- Purpose: hold a load frame's tube to the upper edge of a vehicle's side, so that the frame can be taken off with hand tools.
- Datum: the tube's axis, in mm; the tube is 28 in diameter and runs along the vehicle.
- Side of the body: a flat face 15 outboard. It is a 6 thick plastic guard over steel, with its top edge 18 below the axis.
- The guard backs the full length down to 56 below, and then only a width of 80 down to 88 below.
- Threads in the body: two M8, 72 below the axis and 44 apart. Steel spacers, 16 in diameter and flush with the guard, carry their bolts through it.
- Deck: thin sheet 23 below the axis, which must carry nothing.
- Load: up to 800 N down.
- The tube must slide in from the end and then be gripped.
- People brush past it. 160 a year.

Gripping a tube and hanging over an edge ask for a solid shape, and 160 a year suit milling from 6061-T6 block.

The head is 110 mm long and bored to 28.2, so the tube slides in. A 3 mm slit runs from the bore to the inboard face. Two M8 screws, 60 apart, close it; they thread into the lower half, so no nut is needed above the deck.

The head's underside lies 18 mm below the axis. It stands on the guard's edge and clears the deck by 5 mm. A leg, 15 mm thick, lies against the side and takes the two bolts. The 800 N act about 12 mm off the guard's edge: 9.6 N m, or 4 MPa across the bolt holes. Below the guard's band the leg narrows to 80 mm, with 7 mm corners that a cutter leaves anyway.

The upper outer edge has an 8 mm chamfer, and tumbling takes off the burrs for passing hands.

The model, in build123d:

```python
"""Clamp. About the rail's axis, +y outward: a slit head on a leg that lies against the body's side."""

from build123d import *

UP = (0, 0, 1)
DOWN = (0, 0, -1)
REAR = (1, 0, 0)
FRONT = (-1, 0, 0)
FAR = (0, 1, 0)
SIDES = (-1, 1)
ON_FLOOR = (Align.CENTER, Align.CENTER, Align.MIN)
CLEAR = {3: 3.4, 4: 4.5, 5: 5.5, 6: 6.6, 8: 9, 10: 11}  # ISO 273, medium
LEAD_IN = 0.5  # chamfer at the bore's ends
DECK = 305
WALL_Y = 240
WALL_T = 4
SKIN_Y = WALL_Y + WALL_T
STRIP_T = 6
STRIP_W = 38
STRIP_PROUD = 5
STRIP_TOP = DECK + STRIP_PROUD
TUBE_D = 28
RAIL_Y = 235
RAIL_Z = 328
CLAMP_L = 110
CLAMP_YS = (-42, 30)
CLAMP_TOP = 20
CLAMP_LEG_L = 80
CLAMP_LOW = 240
CLAMP_SLIT, CLAMP_PINCH, CLAMP_BOLT, CLAMP_CHAMFER, CLAMP_NOTCH_R = 3, (30, -29), (22, 256), 8, 7
CLAMP_BORE = TUBE_D + 0.2


def at(point, z=UP, x=None):
    """A place whose own z points the given way."""
    return Location(Plane(point, x_dir=x or (REAR if abs(z[0]) < 0.5 else FAR), z_dir=z))


def level(points, z):
    return [(x, y, z) for x, y in points]


def holes(d, points, depth, way=DOWN):
    """Holes that start at the points and run the given way."""
    with Locations(*[at(p, way) for p in points]):
        Cylinder(d / 2, depth, align=ON_FLOOR, mode=Mode.SUBTRACT)


def lead_in(d, points, way=DOWN):
    with Locations(*[at(p, way) for p in points]):
        Cone(d / 2 + LEAD_IN, d / 2, LEAD_IN, align=ON_FLOOR, mode=Mode.SUBTRACT)


def outline(points, radius=0):
    """A polygon, its corners rounded."""
    with BuildSketch() as sketch:
        Polygon(*(points if sum(a[0] * b[1] - a[1] * b[0] for a, b in zip(points, points[1:] + points[:1])) > 0 else points[::-1]), align=None)
        if radius:
            fillet(sketch.vertices(), radius)
    return sketch.sketch


under, leg, low, step = STRIP_TOP - RAIL_Z, SKIN_Y + STRIP_T - RAIL_Y, CLAMP_LOW - RAIL_Z, STRIP_TOP - STRIP_W - RAIL_Z
inner, outer = CLAMP_YS
pinch = [(s * CLAMP_PINCH[0], CLAMP_PINCH[1]) for s in SIDES]
with BuildPart() as clamp:
    extrude(Plane.YZ * outline([(inner, under), (leg, under), (leg, low), (outer, low), (outer, CLAMP_TOP), (inner, CLAMP_TOP)]), CLAMP_L / 2, both=True)
    with BuildSketch(Plane.XZ):
        with Locations(*[(s * (CLAMP_LEG_L / 2 + 25), step - 25) for s in SIDES]):
            RectangleRounded(50, 50, CLAMP_NOTCH_R)
    extrude(amount=-outer, mode=Mode.SUBTRACT)
    chamfer(clamp.edges().filter_by(Axis.X).group_by(Axis.Z)[-1].sort_by(Axis.Y)[-1], CLAMP_CHAMFER)
    holes(CLAMP_BORE, [(-CLAMP_L / 2, 0, 0)], CLAMP_L, REAR)
    for way in (REAR, FRONT):
        lead_in(CLAMP_BORE, [Vector(way) * -CLAMP_L / 2], way)
    Box(CLAMP_L, -inner, CLAMP_SLIT, align=(Align.CENTER, Align.MAX, Align.CENTER), mode=Mode.SUBTRACT)
    holes(CLEAR[8], level(pinch, CLAMP_TOP), CLAMP_TOP)
    holes(8, level(pinch, 0), -under)
    holes(CLEAR[8], [(s * CLAMP_BOLT[0], leg, CLAMP_BOLT[1] - RAIL_Z) for s in SIDES], outer - leg, FAR)

result = clamp.part
```
